Four shaft ends in a robot's forearm need the same kind of clamp under an M4 cap screw, 12,000 pieces a year. Two hold brake hubs, with bores of 14 and 10 that stand 1 mm proud of their shafts; one of these sits inside a brake magnet with a 35 mm bore. The other two close off toothed pulleys 27.5 across the tips, one of them over an open 14 mm bore, and must also guide the belt, whose back runs at 31 across. Allow for 3 kN of screw tension.

One diameter can serve all four places: more than 31 mm to guard the belt, less than 35 to turn inside the magnet. I take 34 mm, which stands 1.5 mm above the belt's back and leaves 0.5 mm to the magnet.

The hardest case is a 14 mm bore, which the washer spans with nothing under the screw. At 3 kN, with the head bearing at about 2.9 mm radius and the bore's edge at 7, the bending is 3,000 × 4.1 / 2π = 1,960 N mm. A ring 14.75 mm wide and 2 thick has a section modulus of 9.8 mm³, so the mean stress across the ring is 200 MPa. It is not even: as the washer dishes, the edge of the hole would reach 6 × 1,960 / (2.25 × 2² × ln(17 / 2.25)) = 650 MPa if it stayed elastic. C45 yields at about 300 MPa when normalised, so that edge sets a little at the first tightening, and the ring as a whole holds at 2 mm.

It is turned from bar with a 4.5 mm hole and blackened. One face falls away by 0.4 mm over its outer 1.5 mm; turned toward the belt, it eases the edge back into line.

The model, in FreeCAD:

```python
"""End washer. Clamps what sits on a shaft's end; on a toothed pulley it is also the belt's lower flange."""

import FreeCAD as App
import Part
from FreeCAD import Vector

CLEAR = {3: 3.4, 4: 4.5, 5: 5.5, 6: 6.6, 8: 9}
PULLEY_FLANGE_T = 2
END_WASHER_D = 34


def turned(profile, at=(0, 0)):
    """Revolves a list of (radius, z) about the upright through at."""
    points = [Vector(at[0] + r, at[1], z) for r, z in profile]
    section = Part.Face(Part.makePolygon(points + points[:1]))
    return section.revolve(Vector(*at, 0), Vector(0, 0, 1), 360)


washer = turned([
    (CLEAR[4] / 2, 0),
    (END_WASHER_D / 2, 0),
    (END_WASHER_D / 2, PULLEY_FLANGE_T - 0.4),
    (END_WASHER_D / 2 - 1.5, PULLEY_FLANGE_T),
    (CLEAR[4] / 2, PULLEY_FLANGE_T),
])

result = washer
Part.show(result)
```
